This part carries a hand-cranked sausage stuffer on the bench. Positions are from the centre of its top face, sideways then front to back.

- Two upright side plates stand on top. Their feet cover 70 to 98 mm out to each side and 50 mm to front and rear. M8 bolts hold them at ±84, ±37 mm, with nuts beneath.
- Four suction feet hang from the underside at ±100, ±84 mm. They screw on to M6 studs, separate pieces that are welded to the underside later, so they need no holes. Each is 20 mm tall, with a 16 mm neck and a 60 mm skirt.
- The part hides the feet from above and stays clear of the bench.
- Cranking tips the machine front to back with about 50 Nm at worst.
- It fits within 310 × 280 mm.
- It is wiped down, with water and salt about.
- 3,000 are needed a year.

The base has to be flat on top and stiff against tipping, so I make it an inverted tray of 304 sheet, 1.5 mm thick. It is laser cut and drawn in one shallow stroke.

The flat deck is about 220 × 186 mm. That takes the feet's necks, which reach 108 and 92 mm from the centre, just inside the bends. The sides slope out at 45 degrees, which stiffens the deck and lets the tray leave the die. They end in a flat rim of 276 × 246 mm, which covers the feet's skirts at 130 and 114 mm.

The tray is 19 mm deep overall. On 20 mm feet its rim clears the bench by 2.5 mm. The bends have inside radii of 3.5 mm at the deck and 5 mm at the rim, over two thicknesses, so the sheet draws without tearing. The four 9 mm bolt holes are pierced after the draw, which would otherwise pull them out of place.

The model, in CadQuery:

```python
"""Base."""

from math import radians, tan
import cadquery as cq

BASE_T, BASE_W, BASE_D, BASE_DROP = 1.5, 276, 246, 17.5
DECK_W = 224
DECK_D = 190
BASE_R, HIP_R, RIM_CORNER_R = 5, 7, 5  # the draw's radii; the hips are rounded
BASE_BOLT_X, BASE_BOLT_Y = 84, 37
M8_CLEAR = 9


def base_form(under=0):
    """All that lies below the base's top skin, or below the skin that is `under` beneath it."""
    inset = 2 * under * tan(radians(22.5))
    foot = -under - BASE_DROP
    form = (
        cq.Workplane("XY", origin=(0, 0, foot))
        .rect(DECK_W - inset + 2 * BASE_DROP, DECK_D - inset + 2 * BASE_DROP)
        .workplane(offset=BASE_DROP)
        .rect(DECK_W - inset, DECK_D - inset)
        .loft(ruled=True)
    )
    form = form.edges(">>Z[1]").fillet(HIP_R - under)
    form = form.edges(">Z").fillet(BASE_R - under)
    ground = (
        cq.Workplane("XY", origin=(0, 0, foot))
        .rect(BASE_W + 60, BASE_D + 60)
        .extrude(-(30 - under))
    )
    return (
        form.union(ground)
        .edges(
            cq.selectors.BoxSelector(
                (-BASE_W / 2, -BASE_D / 2, foot - 0.1),
                (BASE_W / 2, BASE_D / 2, foot + 0.1),
            )
        )
        .fillet(BASE_R + under)
    )


rim = (
    cq.Workplane("XY")
    .rect(BASE_W, BASE_D)
    .extrude(2 * BASE_DROP, both=True)
    .edges("|Z")
    .fillet(RIM_CORNER_R)
)

base = base_form().cut(base_form(BASE_T)).intersect(rim)

bolt_holes = (
    cq.Workplane("XY")
    .rarray(2 * BASE_BOLT_X, 2 * BASE_BOLT_Y, 2, 2)
    .circle(M8_CLEAR / 2)
    .extrude(2 * BASE_DROP, both=True)
)

result = base.cut(bolt_holes)
```
